- Swinging arm and gearbox of a floor robot's right wheel; hair and dust outside.
- Datum: axle, at the motor's face. X to the pivot, + outboard.
- Pivot: fixed 4 mm pin at X 66, between housing walls at −19.7 and +18.5; swings 21°.
- Motor inboard at X 45.8: 6.2 mm boss, M3 screws at ±8.5.
- Gears outboard, to +13.8: radius 13.6 at the axle, 11.9 on 2 mm pins at X 16.8 and 31.3. A screwed cover closes them at +14.
- Axle bearing 8 × 16 × 5, from −1.4 to 3.6.
- Hub: starts at −0.8, with a recess 35 across, 3.7 deep.
- On a line from the pivot, 79° above X: housing stop at 22, drop switch at 26.5, spring hook (16.5 N, at +12.5) at 30, but 5.6 off the line toward the axle.
- Wheel radius 30; 19 N upward; 0.62 N m stalled. Standing, the ground lies 41.5 below the pivot and the axle 65 behind.
- 60,000 a year.

One moulding holds motor, gears, bearing and pivot, so their distances come from one tool. Glass-filled nylon keeps them under load.

The lever is the hot spot. Stalled in reverse with full grip, 21 N at the ground and 19 N of weight, less the spring, press it against the stop with about 73 N. Its 8 × 3 mm root then sees about 50 MPa, roughly half of what damp filled nylon stands.

Walls are 2.1 mm and the gear room's floor 1.8 mm. A boss 19.4 mm across backs the bearing's press seat. A thin collar, 33 mm across, runs inside the hub's recess and keeps hair from the bearing.

The pivot's sleeve is 37.6 mm long, to hold the wheel upright, with 0.3 mm free at each end. Cored from both ends it would taper, so it is drilled straight to 4.1 mm. A finger on the lever reaches inboard and presses the switch when the wheel hangs.

The model, in build123d:

```python
"""Right wheel arm."""

import math
from functools import cache
from build123d import *

DRAFT = 0.7
SMALL_BOSS = 4.8
SMALL_PILOT = 1.75
FINE = 0.5
COARSE = 0.6
PINION_TEETH, WHEEL_TEETH, OUTPUT_TEETH = 12, 46, 44
SECOND_U = COARSE * (PINION_TEETH + OUTPUT_TEETH) / 2
FIRST_U = SECOND_U + FINE * (PINION_TEETH + WHEEL_TEETH) / 2
MOTOR_U = 2 * FIRST_U - SECOND_U
CASE_FLOOR = 1.8
FIRST_W = 2.6
SECOND_W = 5.8
CASE_W = 14
PIN_D = 2
PIN_W = 1
BEARING_D = 16
BEARING_B = 5
BEARING_W = -1.4
BEARING_BOSS, BEARING_BOSS_W = 19.4, -3
MOTOR_370 = (24.4, 30.8, 2, 6, 3, 17, 16)
ARM_Y = 124.8
ARM_R = 17
ARM_L = 66
ARM_ANGLE = 31
ARM_SCREWS = [(-6.5, -15.3), (-6.5, 15.3), (38, -13.6), (38, 13.6)]
PIVOT_D = 4
NOSE_D = 8.4
LEVER_ANGLE, LEVER_L, LEVER_B, LEVER_W, FINGER_L = 110, 30, 8, 11, 26.5   # spring lever
HOUSING_Y0 = 102.8
HOUSING_Y1 = 145.6
NOSE_ENDS, NOSE_BORE = (HOUSING_Y0 + 2.6 - ARM_Y, HOUSING_Y1 - 2.6 - ARM_Y), PIVOT_D + 0.1
EYELET_D = 3.6
EYELET_BORE = 1.6
EYELET_BACK = 5.6
FINGER_D = 4


def polar(r, angle, about=(0, 0)):
    return about[0] + r * math.cos(math.radians(angle)), about[1] + r * math.sin(math.radians(angle))


def disc(d, *centres):
    with BuildSketch() as sketch:
        with Locations(*(centres or [(0, 0)])):
            Circle(d / 2)
    return sketch.sketch


def plate(x0, x1, y0, y1, r=0, grow=0):
    """A rectangle with corners of radius r, grown all round."""
    with BuildSketch() as sketch:
        with Locations(((x0 + x1) / 2, (y0 + y1) / 2)):
            Rectangle(abs(x1 - x0) + 2 * grow, abs(y1 - y0) + 2 * grow)
        if r and r + grow > 0:
            fillet(sketch.vertices(), r + grow)
    return sketch.sketch


def slot(x0, x1, y, width):
    """A slot along X between the centres of its ends."""
    with BuildSketch() as sketch:
        with Locations(((x0 + x1) / 2, y)):
            SlotCenterToCenter(x1 - x0, width)
    return sketch.sketch


def outline(*corners):
    """A polygon through (x, y) or (x, y, corner radius)."""
    with BuildSketch() as sketch:
        Polygon(*[c[:2] for c in corners], align=None)
        for x, y, r in (c for c in corners if len(c) == 3):
            fillet(sketch.vertices().sort_by_distance((x, y, 0))[0], r)
    return sketch.sketch


def capsule(*circles):
    """What a belt round circles (x, radius) on the X axis encloses."""
    leans = [math.degrees(math.acos((a[1] - b[1]) / (b[0] - a[0]))) for a, b in zip(circles, circles[1:])]
    turns = [180, *leans, 0]
    with BuildSketch() as sketch:
        with BuildLine():
            for (x, r), a, b in zip(circles, turns, turns[1:]):
                ThreePointArc(polar(r, a, (x, 0)), polar(r, (a + b) / 2, (x, 0)), polar(r, b, (x, 0)))
            for (x0, r0), (x1, r1), a in zip(circles, circles[1:], leans):
                Line(polar(r0, a, (x0, 0)), polar(r1, a, (x1, 0)))
            mirror(about=Plane.XZ)
        make_face()
    return sketch.sketch.clean()


def prism(sketch, z0, z1, draft=DRAFT, on=Plane.XY):
    """The sketch at z0, drawn out to z1 and narrowing on the way by the draft."""
    base, way, solids = on.offset(z0), on.z_dir * (z1 - z0), []
    for face in (base * sketch).faces():
        solid = Solid.extrude(face, way)
        if draft:
            sides = [f for f in solid.faces() if abs(f.normal_at().dot(on.z_dir)) < 0.5]
            solid = solid.draft(sides, Plane(base.origin, z_dir=way), draft)
        solids.append(solid)
    return Part(solids)


def turned(*corners):
    """A half section (r, z), revolved about Z."""
    return Solid.revolve((Plane.XZ * outline(*corners)).face(), 360, Axis.Z)


def pad(sketch, z0, z1, draft=DRAFT):
    add(prism(sketch, z0, z1, draft))


def cut(*solids):
    add([s for solid in solids for s in solid.solids()], mode=Mode.SUBTRACT)


def pocket(sketch, z0, z1, draft=DRAFT):
    cut(prism(sketch, z0, z1, draft))


def rods(d, centres, z0, z1):
    return prism(disc(d, *centres), z0, z1, 0)


def pilots(d, centres, mouth, floor):
    """Cored holes, d across at their mouth."""
    return prism(disc(d, *centres), mouth, floor, 0.55)


def holes(d, centres, z0, z1):
    cut(rods(d, centres, z0, z1))


SIDES = (-1, 1)


def motor_seat(motor, u):
    """Cuts the holes for a can motor's boss and its two screws."""
    holes(6.4 if motor[2] == 2 else 10.2, [(u, 0)], -1, CASE_FLOOR + 1)
    holes(motor[4] + 0.25, [(u, s * motor[5] / 2) for s in SIDES], -1, CASE_FLOOR + 1)


def case_pins():
    """Bosses on a case's floor that carry the gears' pins."""
    pad(disc(5.2, (FIRST_U, 0)), CASE_FLOOR, FIRST_W - 0.1, 0)
    pad(disc(4.7, (SECOND_U, 0)), CASE_FLOOR, SECOND_W - 0.1)
    holes(PIN_D, [(FIRST_U, 0), (SECOND_U, 0)], PIN_W, CASE_W)


def bearing_bore():
    """For a 688 bearing: a straight press seat, a drafted mouth and a lead-in."""
    r = BEARING_D / 2 - 0.04
    return turned((0, 0), (r, 0), (r, 2.8), (r + 0.04, BEARING_B - 0.4), (r + 0.44, BEARING_B), (0, BEARING_B))


def bearing_seat():
    """A boss through a case's floor, with the seat of a 688 bearing and a lip behind it."""
    pad(disc(BEARING_BOSS), 0, BEARING_BOSS_W)
    pad(disc(BEARING_BOSS), 0, BEARING_W + BEARING_B)
    cut(Pos(0, 0, BEARING_W) * bearing_bore(), rods(13, [(0, 0)], BEARING_BOSS_W, 0))


def arm_plan(inset=0):
    return capsule((0, ARM_R - inset), (FIRST_U, ARM_R - inset), (MOTOR_U, 13.8 - inset), (ARM_L, 5.6 - inset))


def arm_room(inset=0):
    return capsule((0, ARM_R - 2.1 - inset), (FIRST_U, ARM_R - 2.1 - inset), (MOTOR_U, 11.7 - inset)) - disc(SMALL_BOSS + 0.4 + 2 * inset, *ARM_SCREWS)


def arm_blank():
    """The right arm as moulded; its pivot's hole is cored small and drilled."""
    lever = Pos(ARM_L, 0) * Rot(0, 0, LEVER_ANGLE - ARM_ANGLE)
    eyelet = lever * Pos(LEVER_L, EYELET_BACK) * Rot(0, 0, -LEVER_ANGLE) * Pos(EYELET_BORE / 2, 0)
    with BuildPart() as arm:
        for plan in (arm_plan(), disc(6.6, *ARM_SCREWS)):
            pad(plan, LEVER_W, 0)
            pad(plan, LEVER_W, CASE_W, 0)
        pad(lever * plate(0, LEVER_L + 2.2, -LEVER_B / 2, LEVER_B / 2, 1.5) + eyelet * slot(0, 4, 0, EYELET_D), LEVER_W, CASE_W, 0)
        pocket(eyelet * disc(EYELET_BORE), CASE_W, LEVER_W, 0)
        pad(lever * disc(FINGER_D, (FINGER_L, 0)), LEVER_W, -1)                      # presses the drop switch
        pad(disc(NOSE_D, (ARM_L, 0)), 1, NOSE_ENDS[0])
        pad(disc(NOSE_D - 0.4, (ARM_L, 0)), CASE_W, NOSE_ENDS[1], 0.6)
        pad(disc(33) - disc(30), 0, -3.4, 1)                                         # dust collar, runs inside the hub
        pocket(arm_room(), CASE_W, CASE_FLOOR)
        pocket(outline((MOTOR_U + 12.4, -5.2, 0.8), (ARM_L - 4.8, -3.8, 0.8), (ARM_L - 4.8, 3.8, 0.8), (MOTOR_U + 12.4, 5.2, 0.8)) - disc(26.4, (MOTOR_U, 0)), CASE_W, CASE_FLOOR, 0.55)
        bearing_seat()
        case_pins()
        motor_seat(MOTOR_370, MOTOR_U)
        cut(*[pilots(PIVOT_D - 0.2, [(ARM_L, 0)], end, CASE_FLOOR / 2) for end in NOSE_ENDS])
        cut(pilots(SMALL_PILOT, ARM_SCREWS, CASE_W, CASE_FLOOR))
    return arm.part


@cache
def make_right_wheel_arm():
    with BuildPart() as arm:
        add(arm_blank())
        holes(NOSE_BORE, [(ARM_L, 0)], *NOSE_ENDS)
    return arm.part


result = make_right_wheel_arm()
```
